A catapult's carriage pushes a 3.9 kg drone forward at 8 g through two studs under its hull, 152 N on each; 400 studs are needed a year. The carriage grips a round neck of 6 mm with a 9 mm head below it, and needs about 8 mm of clear neck. Measured down from the underside of a 3 mm plywood deck, a washer takes the first 0.8 mm, and the belly's 0.9 mm plastic skin, with a 6.2 mm hole for the stud, has its outer face at about 37.5 mm; an M3 x 12 screw comes down through the deck with another such washer under its head.

The thin skin can take a push in its own plane but can't hold a stud upright. So the stud is a long post: the skin's hole takes the push, and the deck above keeps the post from tipping.

It is a plain turned part, 47.2 mm long and 6 mm across, with a head of 9 x 2.5 mm. That leaves about 8 mm of neck between skin and head. With the push at the neck's middle, 4 mm below the skin, the bending is 152 x 4 = 610 N mm on a section modulus of 21 mm³, or 29 MPa. The deck then holds back only 152 x 4 / 37 = 16 N.

Aluminium 7075-T6 is far stronger than this asks, is light, and stands the carriage's knocks. The M3 thread is 11 mm deep from the top, and the screw fills 7.4 mm of it. A 0.4 mm chamfer leads the post through the skin.

CAD program (OpenSCAD, mm):

```openscad
// Launch lug. A post from the deck down through the belly, for the catapult's carriage.
// Heights count up from the head's lower face, at z = 0; the deck's underside is at z = 48.

$fn = 96;

WASHER_T = 0.8;
LUG_D = 6;
LUG_L = 48 - WASHER_T;
LUG_HEAD = [9, 2.5];
LUG_THREAD = 11;
LUG_PROFILE = [
    [0, 0], [LUG_HEAD[0] / 2, 0], [LUG_HEAD[0] / 2, LUG_HEAD[1]], [LUG_D / 2, LUG_HEAD[1]],
    [LUG_D / 2, LUG_L - 0.4], [LUG_D / 2 - 0.4, LUG_L],
    [1.5, LUG_L], [1.5, LUG_L - LUG_THREAD], [0, LUG_L - LUG_THREAD]
];

rotate_extrude()
    polygon(LUG_PROFILE);
```
